A bonding-strap bracket is bolted on top of an actuator's thin lid. The bolts are a standard aircraft size whose plain shank is too long for bracket and lid alone, so something must fill the gap and support the bracket. The datum is the line through the two bolts.

- Bolts: 1/4 inch, 65.5 mm apart, with 4.8 mm of plain shank under the head. The thread must begin at the lid's upper face, where the lock nuts start.
- Above: a bracket 2 mm thick and 81 mm wide, from 10 mm in front of the line to 13 mm behind it, where it turns upward. On the bracket lie washers of 0.8 mm.
- Below: an aluminium lid, 2 mm thick.
- A tug of 50 N on the strap; current passes to the bolts.
- Outdoor damp. 400 a year.

The stack settles the thickness: 4.8 mm of shank less 0.8 mm of washer and 2 mm of bracket leaves 2 mm.

Two thick washers would fill that gap too, but the bracket's upright edge would then hang in the air 13 mm behind the bolts, and a tug on the strap would bend it about them. One plate, 81 by 23 mm, lies under the whole bracket and spreads the load over the thin lid.

It is laser cut from DC01 sheet, with 2 mm corner radii and two 6.6 mm holes for the 6.35 mm bolts. Steel does not creep under the bolt heads. Zinc plating with a yellow passivation resists damp and still conducts, where paint would insulate.

The model, in CadQuery:

```python
"""Top plate. The line through the two bolts lies at y = 25, with its middle at x = -12. y runs to the rear, and z = 0 is the underside, on the lid."""

import cadquery as cq

CLEAR = {3: 3.4, 4: 4.5, 6.35: 6.6}
CASE_X = -12
PLATE_T = 2
TOP_W, TOP_Y, TOP_R = 81, 15, 2
LOBE_Y = 36
BOLT_Y = 25
BOLT_SPAN = 65.5
BOLTS = [(CASE_X + side * BOLT_SPAN / 2, BOLT_Y) for side in (-1, 1)]

plate = (
    cq.Workplane("XY", origin=(CASE_X, TOP_Y, 0))
    .box(TOP_W, LOBE_Y + PLATE_T - TOP_Y, PLATE_T, centered=(True, False, False))
    .edges("|Z")
    .fillet(TOP_R)
    .faces(">Z")
    .workplane(origin=(0, 0, 0))
    .pushPoints(BOLTS)
    .hole(CLEAR[6.35])
)

result = plate
```
